A stirrer's plastic lid has three openings in its top face that must be closed against spills, yet stay readable and work with touch keys. Positions are from the rotor axis, nose at -y: a display window 33 x 13 mm at (0, -70.3) and two key openings 11 x 12.2 mm at (±25, -65.4), where a sprung metal tip presses up from below.

The lid's nominal outline is a disc of 67.5 mm radius with a nose of 83.5 mm radius, flanks 59.2 mm off the axis closing at 12°. Barbs of the outer frame reach 0.5 mm inside it. On the same face lies a loose picture card, 120 mm across and 0.3 mm thick. Under its edge the lid has a fingertip scoop of 11 mm diameter, centred 59 mm out at -131° from +x. A flat glass plate rests on top of everything and should lie level.

One piece of clear self-adhesive PET covers all three openings, and the display reads through it. It is cut on a steel-rule die.

At 0.3 mm it is as thick as the card, and the glass lies level on both. A 120.8 mm hole lets the card drop in with 0.4 mm of play all round and keeps it centred. The hole bulges out round the scoop by the same 0.4 mm, so a fingertip meets no film, and the corners there are rounded.

The outer edge stays 0.6 mm inside the lid's outline, just clear of the barbs. The narrowest lap is at the inner corners of the key openings: rounded as they are, they lie 62.7 mm from the axis and the hole's edge at 60.4 mm, which leaves 2.3 mm for the adhesive.

The part in CadQuery (millimetres):

```python
"""Panel film."""

from math import cos, radians, sin
import cadquery as cq

FLANK_ANGLE = 12
GLASS = (67.5, 83.5, 59.2, 3, 18)  # its top face
FILM_T = 0.3
SHEET_D = 120
FILM_INSET = 0.6
FILM_PLAY = 0.4
FILM_HOLE_D = SHEET_D + 2 * FILM_PLAY
SCOOP_D = 11
SCOOP_ANGLE = -131
SCOOP_X = SHEET_D / 2 - 1


def plan(outline, inset=0):
    disc, nose, flank, corner = (size - inset for size in outline[:4])
    half = flank / cos(radians(FLANK_ANGLE))
    flanks = (
        cq.Workplane("XY")
        .polyline([(0, -flank / sin(radians(FLANK_ANGLE))), (half, 0), (-half, 0)])
        .close()
        .extrude(FILM_T)
    )
    # The seam of the disc lies inside the nose
    round_part = cq.Workplane("XY").circle(disc).extrude(FILM_T).rotate((0, 0, 0), (0, 0, 1), -90)
    return (
        cq.Workplane("XY")
        .circle(nose)
        .extrude(FILM_T)
        .intersect(flanks)
        .union(round_part)
        .edges("|Z").edges(">Y").fillet(outline[4] + inset)
        .edges("|Z").edges("<Y").fillet(corner)
    )


def film_hole():
    # The seam of the scoop lies inside the main hole
    scoop = (
        cq.Workplane("XY")
        .circle(SCOOP_D / 2 + FILM_PLAY)
        .extrude(FILM_T)
        .rotate((0, 0, 0), (0, 0, 1), 180)
        .translate((SCOOP_X, 0, 0))
    )
    return (
        cq.Workplane("XY")
        .circle(FILM_HOLE_D / 2)
        .extrude(FILM_T)
        .union(scoop)
        .edges("|Z").fillet(1)
        .rotate((0, 0, 0), (0, 0, 1), SCOOP_ANGLE)
    )


# Seals the openings of display and keys
film = plan(GLASS, FILM_INSET).cut(film_hole())

result = film
```
